This upright carries one front corner of a two-tier serving trolley. Datum: the leg's axis, with z = 0 at the floor.

Boards 22 mm thick butt against its +x and +y sides, 21 mm from the axis. Their centre planes lie at y = -4 and x = -4. The upper boards span z = 566 to 665, the lower ones 184 to 218. Each board end has two 8 x 35 mm dowels, half their length in the leg, at z = 648 and 584 above and at 210 and 192 below.

Two shelves are notched round the +x +y corner, at z = 203 to 208 and 632 to 637. The notch sides are 21.2 mm from the axis and meet in a 3.2 mm radius.

A wheel and an axle beam pass close by, so keep within 30 mm of the axis. The leg need not reach the floor. It takes 100 N downward, and 50 N sideways between lower and upper boards. Indoors, traditional country style, 1,000 a year.

The boards need flat seats at two levels; between them the leg is free to be slender. I take oak, 42 mm square, so that the seats are simply the planed stock. A CNC lathe turns the baluster between the blocks and domes both ends by about 9 mm. The block's edges have a 3 mm radius, which fits the shelf notches with 0.2 mm for glue.

Dowels enter adjacent faces at the same heights. Each hole is 18.5 mm deep, 1 mm more than half a dowel, and stops 2.5 mm short of the axis. Because the boards sit 4 mm off-centre, the holes miss each other by 2.5 mm in both directions.

The thinnest neck is about 21 mm across, near z = 532. The side load bends it with 50 x 140 = 7,000 N mm, which is 7,000/909 = 8 MPa, far below oak's strength of about 95 MPa.

CAD program (CadQuery, mm):

```python
"""Front leg."""

import cadquery as cq

LEG, LEG_EDGE = 42, 3
LEG_TOP, BLOCK_BOTTOM = 678, 161
SWING, CROWN = 31, 11  # radius that clears the square, and the height of a domed end
CROWN_R = (SWING ** 2 + CROWN ** 2) / (2 * CROWN)
BELLY = (18.5, 425)  # radius and height of the baluster's widest place
COVE = 2  # radius in the corners of the turning
LEG_TURNING = [(SWING, 245, 0), (17, 256, 30), (18.5, 263, 8), (12.5, 271, -20), (12.5, 304, 24), (12.5, 338, 25),
               (*BELLY, 700), (11, 499, 400), (11.5, 529, 22), (11, 535, -8), (17, 547, 30), (16, 550, 0),
               (17.5, 560, 9), (SWING, 571, 30)]
BOARD, SET_BACK = 22, 6  # thickness, and the step behind the leg's outer face
OFFSET = (LEG - BOARD) / 2 - SET_BACK
APRON_TOP = 665
RAIL_TOP = 218
DOWEL_D = 8
DOWEL_L = 35
GLUE_ROOM = 1  # under the end of a dowel, so that it doesn't hold its joint open
DOWEL_HOLE = DOWEL_L / 2 + GLUE_ROOM
APRON_DOWELS, RAIL_DOWELS = (-17, -81), (-8, -26)


def turning(points, cove):
    """The half section of a turned piece, with its corners eased."""
    outline = cq.Workplane("XY").moveTo(*points[0][:2])
    for r, z, radius in points[1:]:
        outline = outline.radiusArc((r, z), -radius) if radius else outline.lineTo(r, z)
    sketch = cq.Sketch().face(outline.close().val())
    for r, z, _ in points[1:-1]:
        if (r, z) != BELLY:  # the curves run smoothly into each other there
            sketch.reset().vertices(cq.selectors.NearestToPointSelector((r, z, 0))).fillet(cove)
    return sketch.reset()


def leg_section():
    """Front legs end in a dome."""
    dome = [(0, BLOCK_BOTTOM, 0), (SWING, BLOCK_BOTTOM + CROWN, CROWN_R)]
    head = [(SWING, LEG_TOP - CROWN, 0), (0, LEG_TOP, CROWN_R)]
    return turning(dome + LEG_TURNING + head, COVE)


heights = [APRON_TOP + z for z in APRON_DOWELS] + [RAIL_TOP + z for z in RAIL_DOWELS]

turned = cq.Workplane("XZ").placeSketch(leg_section()).revolve(360, (0, 0, 0), (0, 1, 0))

side_holes = (
    cq.Workplane("YZ", origin=(LEG / 2, 0, 0))
    .pushPoints([(-OFFSET, z) for z in heights])
    .circle(DOWEL_D / 2)
    .extrude(-DOWEL_HOLE)
)
back_holes = (
    cq.Workplane("XZ", origin=(0, LEG / 2, 0))
    .pushPoints([(-OFFSET, z) for z in heights])
    .circle(DOWEL_D / 2)
    .extrude(DOWEL_HOLE)
)

leg = (
    cq.Workplane("XY")
    .rect(LEG, LEG)
    .extrude(LEG_TOP + CROWN)
    .edges("|Z")
    .fillet(LEG_EDGE)
    .intersect(turned)
    .cut(side_holes)
    .cut(back_holes)
)

result = leg
```
